- This is the visible skirt round the base of a clinic cart. It hides the electrics and carries no load beyond knocks from feet and couch legs.
- Datum: floor, middle of the cart; x forward.
- Inside it: a steel base plate, 503 × 442 mm with rounded sides, its top at z = 149.
- Below: a tray whose rim ends at z = 136.5. Above: the column covers start at z = 270.
- Air grilles fill the top edge from z = 242, behind x = -97 and ahead of x = 210.
- A mains inlet with its trim needs x = 62 to 128 on the left flank, from z = 234 up.
- Fixing blocks are bonded inside at both flanks and at the front.
- Wiped with disinfectant. Outside limit: 600 × 520 mm.
- Yearly need: 300.

A closed ring about half a metre long, at 300 a year, suits vacuum forming: one plug makes it, and a mould of that size would cost far more. I use ABS, painted, with a finished wall of 3 mm. Over a plug about 150 mm high the sheet stretches to some 1.7 times its area, so it starts at about 5 mm. It is blown into a bubble before the plug rises, so that it thins evenly: otherwise it chills on the plug's top, which is cut away, and the walls end well under 3 mm.

The walls lean inward by about 3° as they rise, so the sheet leaves the plug. Near the top the front slopes in further, to meet the foot of the column. In plan the outline is a full oval that follows the base plate and leaves a gap of several millimetres all round.

The ring runs from z = 137 to 269.5, which leaves 0.5 mm to the tray and to the column covers.

All openings are notches from the upper edge: two at z = 242 for the grilles and one at z = 234 for the inlet. A cutter reaches them from the open edge, and the grilles drop in from above. Below the notches the ring stays whole, which keeps it stiff.

CAD program (CadQuery, mm):

```python
"""Base shroud."""

import math
import cadquery as cq

COLUMN_FOOT = 270
SHELL_WALL = 3
SEAM = 0.5
BASE_ROWS = [(115, -263.5, 262.5, 232.5), (170, -260.5, 259.5, 229.5), (215, -258, 257, 227), (240, -256.5, 255.5, 225.7), (252, -255.7, 252.5, 225), (262, -255, 245.5, 224),
             (270, -254.5, 238.5, 223), (280, -253.9, 229, 221.7)]
BASE_MID, BASE_FULLNESS = 40, (2.45, 2.8)
SHROUD_Z = 137
GRILLE_Z = 242
REAR_GRILLE_END = -97
FRONT_GRILLE_END = 210
INLET_X = (62, 128)
INLET_Z = 234


def smooth(rows, x):
    """The values of the rows at x, on a curve that flows through them."""
    def rate(i, c):
        a, m, b = rows[max(i - 1, 0)], rows[i], rows[min(i + 1, len(rows) - 1)]
        if a is m or b is m:
            return (b[c] - a[c]) / (b[0] - a[0])
        return ((m[c] - a[c]) / (m[0] - a[0]) * (b[0] - m[0]) + (b[c] - m[c]) / (b[0] - m[0]) * (m[0] - a[0])) / (b[0] - a[0])
    k = max(0, min(len(rows) - 2, sum(row[0] <= x for row in rows) - 1))
    h = rows[k + 1][0] - rows[k][0]
    t = (x - rows[k][0]) / h
    return [(1 + 2 * t) * (1 - t) ** 2 * rows[k][c] + t * (1 - t) ** 2 * h * rate(k, c) + t * t * (3 - 2 * t) * rows[k + 1][c] + t * t * (t - 1) * h * rate(k + 1, c)
            for c in range(1, len(rows[0]))]


def steps(first, last, count):
    return [first + (last - first) * k / count for k in range(count + 1)]


def oval(angle, fullness):
    """A point of the unit superellipse."""
    c, s = math.cos(angle), math.sin(angle)
    r = (abs(c) ** fullness + abs(s) ** fullness) ** (-1 / fullness)
    return r * c, r * s


def inset(surface, level, angle, depth, axis):
    """The point at that level which lies depth under a lofted surface, measured square to it."""
    if not depth:
        return surface(level, angle)
    source = level
    for _ in range(3):
        at = surface(source, angle)
        normal = (surface(source, angle + 1e-3) - surface(source, angle - 1e-3)).cross(surface(source + 0.5, angle) - surface(source - 0.5, angle)).normalized()
        source = level + depth * normal.dot(axis)
    point = at - normal * depth
    return point + axis * (level - point.dot(axis))


def closed_curve(points):
    return cq.Wire.assembleEdges([cq.Edge.makeSpline(points, periodic=True, parameters=list(range(len(points) + 1)))])


def round_angles(count, start=0.0):
    return [start + 2 * math.pi * k / count for k in range(count)]


def slab(x, y, z):
    """A box between the given limits."""
    return (
        cq.Workplane("XY")
        .box(abs(x[1] - x[0]), abs(y[1] - y[0]), abs(z[1] - z[0]), centered=False)
        .translate((min(x), min(y), min(z)))
    )


FAR = (-600, 1200)


def base_surface(z, angle):
    rear, front, half = smooth(BASE_ROWS, z)
    u, v = oval(angle, BASE_FULLNESS[math.cos(angle) > 0])
    return cq.Vector(BASE_MID + (front - BASE_MID if u > 0 else BASE_MID - rear) * u, half * v, z)


def base_point(z, angle, depth=0):
    return inset(base_surface, z, angle, depth, cq.Vector(0, 0, 1))


def base_curve(z, depth=0):
    return closed_curve([base_point(z, a, depth) for a in round_angles(40)])


def base_body(depth, low, high):
    count = math.ceil((high - low) / (5 if high > INLET_Z + 5 else 15))
    return cq.Workplane(obj=cq.Solid.makeLoft([base_curve(z, depth) for z in steps(low, high, count)]))


def base_wall(outer, inner, z):
    return (
        base_body(outer, z[0] - 5, z[1] + 7)
        .cut(base_body(inner, z[0] - 6, z[1] + 8))
        .intersect(slab(FAR, FAR, z))
    )


SHROUD_TOP = COLUMN_FOOT - SEAM
NOTCHES = [((-300, REAR_GRILLE_END), (-300, 300), GRILLE_Z), ((FRONT_GRILLE_END, 300), (-300, 300), GRILLE_Z), (INLET_X, (150, 300), INLET_Z)]

result = base_wall(0, SHELL_WALL, (SHROUD_Z, SHROUD_TOP))
for x, y, z in NOTCHES:
    result = result.cut(slab(x, y, (z, 300)))
```
